Upper shell of a small robot's right foot. The sole carries the weight; the shell takes knocks and hides the ankle servo. 10,000 a year.

Datum: x outward from the ankle's roll axis, y toward the heel, z up from the floor.

The sole's rim, at z = 8.5, is a rounded oval 81 mm wide about x = 17, from y = -62 to 56. The sole offers four screw seats at z = 14, for 2.2 mm tapping screws from below: x = -7 and 41, at y = -41 and 38.

The servo fills x = -11 to 34.2, up to z = 35.3. Above it a bracket, 47.8 mm long in y, rolls 25° each way about z = 23; it then reaches 31 mm to that side at z = 35, and 33 mm at z = 39.5. The shell is fitted after the bracket. A flat lead, 1.5 x 4.5 mm, comes down behind the bracket at y = 30 and must be guided. Stay below z = 45 outside the bracket's sweep.

A domed, hollow shell with bosses is a plain injection moulding, in ABS for its toughness. The wall is 2 mm and the dome rises to z = 39.5, higher than the servo.

The bracket decides the opening. When it rolls inward it reaches 31 mm, past the foot's flank at 23.5 mm, so the opening runs out through the inner side, down to z = 18. It is about 49.5 mm wide at the top, just under 1 mm clear of the bracket at each end, and reaches 38.7 mm outward. The open flank also lets the shell pass round the fitted bracket.

Behind it, an eye of 8 x 3.6 mm guides the lead. A slit joins eye and opening, so the lead slides in on edge without being unplugged, and is then turned flat. The eye keeps its size up to z = 37.5, which is inside the dome's wall all round, and flares only above that. Flared from lower down, to about 11 x 7 mm in the wall, it would let the 4.5 mm wide lead turn on edge again and slip out through the 2.3 mm slit toward the bracket. In a depth of 3.6 mm the lead can't stand on edge, and it comes out only as it went in, with one edge led into the slit.

Four slim bosses, 4.2 mm at the tip, come down to the sole's seats. Their holes are cored far up, which keeps thick plastic away from the visible dome.

CAD program (CadQuery, mm):

```python
"""Foot cover right. It is drawn as the left one, with x outward, and mirrored at the end: in the result, outward is -x."""

import math
import cadquery as cq

WALL = 2
DRAFT = 1
FORK_DRAFT = 0.55
PILOT_D = 1.8
SLIM_BOSS_D = 4.2  # at the tip of a long boss behind a glossy face
FOOT_X = 17
FOOT_HIGH = 39.5
SOLE_TOP = 8.5
FOOT_ROWS = [(0, -62, 0, -20, 2.5), (18, -60.5, 3, -19.5, 2.5), (33, -52, 6, -17, 2.6), (39.5, -36, 8, -12, 2.7), (40.5, -12, 8.5, -4, 2.8),
             (40.5, 12, 8.5, 5, 2.8), (39.5, 34, 8, 13, 2.8), (33, 48.5, 6, 18, 2.8), (18, 55, 3, 20, 2.8), (0, 56, 0, 20.5, 2.8)]
FOOT_GAP_X, FOOT_GAP_Y, FOOT_SILL = 38.5, 24.5, 18
FOOT_SCREWS = [(FOOT_X + x, y) for x in (-24, 24) for y in (-41, 38)]
FOOT_PILOT = {-41: 17.5, 38: 19}  # each boss is cored down to the cover's wall
HEEL_EYE = (8, 3.6)
HEEL_EYE_Y = 30
FOOT_JOINT = 14  # the sole's wells meet the cover's bosses here


def slope(degrees):
    return math.tan(math.radians(degrees))


def rounded(length, width, radius):
    return cq.Sketch().rect(length, width).vertices().fillet(radius)


def pin(x, y, root, tip, d, draft):
    """A boss or a hole, d across at its tip; it grows toward its root."""
    start = cq.Plane(origin=(x, y, root), xDir=(0.8, 0.6, 0), normal=(0, 0, tip - root))
    height = abs(tip - root)
    return cq.Solid.makeCone(d / 2 + height * slope(draft), d / 2, height).moved(start.location)


def deep_pilot(x, y, mouth, end, d=PILOT_D):
    """A pilot that runs on past its screw, to core the boss out down to the skin."""
    return pin(x, y, mouth, end, d + 0.1 - 2 * abs(end - mouth) * slope(FORK_DRAFT), FORK_DRAFT)


def drawn_in(points, inset):
    """The right half of a symmetric outline, drawn in by inset."""
    ring = [(-points[1][0], points[1][1]), *points, (-points[-2][0], points[-2][1])]
    way = inset * math.copysign(1, points[0][1] - points[-1][1])
    sides = [(cq.Vector(*b) - cq.Vector(*a)).normalized() for a, b in zip(ring, ring[1:])]
    along = [(come + go).normalized() for come, go in zip(sides, sides[1:])]
    return [(x + way * t.y, y - way * t.x) for (x, y), t in zip(points, along)]


def contour(half, z):
    """A closed, symmetric curve through the points of its right half."""
    ring = [*half[::-1], *[(-x, y) for x, y in half[1:-1]]]
    curve = cq.Edge.makeSpline([cq.Vector(x, y, z) for x, y in ring], periodic=True, parameters=list(range(len(ring) + 1)))
    return cq.Wire.assembleEdges([curve])


def dome(rows, high, inset=0.0, below=0.0):
    """A pillow on z = 0. Each row is a point of its rim, the point of its flat top that this rises to, and how full the curve between them is (2: an ellipse)."""
    rim = drawn_in([r[:2] for r in rows], inset)
    top = drawn_in([r[2:4] for r in rows], inset / 4)
    sections = []
    for rise in (0, 0.08, 0.17, 0.34, 0.5, 0.64, 0.76, 0.86, 0.93, 0.975, 0.997):
        z = rise / 0.997 * (high - inset + below) - below
        half = []
        for (x0, y0), (x1, y1), row in zip(rim, top, rows):
            lean = slope(1.5) * high / math.hypot(x0 - x1, y0 - y1)
            out = (1 - max(z / (high - inset) * 0.997, 0) ** row[4]) ** (1 / row[4]) * (1 - lean * z / high)
            half.append((x1 + (x0 - x1) * out, y1 + (y0 - y1) * out))
        sections.append(contour(half, z))
    return cq.Workplane(obj=cq.Solid.makeLoft(sections))


def foot_dome(inset=0.0, below=0.0):
    return dome(FOOT_ROWS, FOOT_HIGH - SOLE_TOP, inset, below).translate((FOOT_X, 0, SOLE_TOP))


def foot_gap():
    x0, x1 = -40, FOOT_GAP_X + 0.4
    return (
        cq.Workplane("XY", origin=((x0 + x1) / 2, 0, FOOT_HIGH + 6))
        .placeSketch(rounded(x1 - x0, 2 * (FOOT_GAP_Y + 0.4), 1.5))
        .extrude(FOOT_SILL - FOOT_HIGH - 6, taper=1.5)
    )


def heel_eye():
    """For the ankle's lead, which is slid into it on edge; it stays narrow up into the dome's wall, to keep the lead flat, and opens above like a funnel."""
    rows = [(FOOT_SILL, -0.2), (37.5, 0), (FOOT_HIGH + 6, 6)]
    sections = [
        rounded(HEEL_EYE[0] + 2 * wider, HEEL_EYE[1] + 2 * wider, 1.6 + wider).moved(cq.Location(cq.Vector(0, HEEL_EYE_Y, z)))
        for z, wider in rows
    ]
    funnel = cq.Workplane("XY").placeSketch(*sections).loft(ruled=True)
    y0, y1 = FOOT_GAP_Y - 2, HEEL_EYE_Y
    slit = (
        cq.Workplane("XY", origin=(0, (y0 + y1) / 2, FOOT_HIGH + 6))
        .rect(2.6, y1 - y0)
        .extrude(FOOT_SILL - FOOT_HIGH, taper=DRAFT)
    )
    return funnel.union(slit)


def make_foot_cover_left():
    hollow = foot_dome(WALL, below=1)
    for x, y in FOOT_SCREWS:
        hollow = hollow.cut(pin(x, y, FOOT_HIGH + 2, FOOT_JOINT, SLIM_BOSS_D, FORK_DRAFT))
    cover = foot_dome().cut(hollow)
    for x, y in FOOT_SCREWS:
        cover = cover.cut(deep_pilot(x, y, FOOT_JOINT, FOOT_JOINT + FOOT_PILOT[y]))
    return cover.cut(foot_gap()).cut(heel_eye())


result = make_foot_cover_left().mirror("YZ")
```
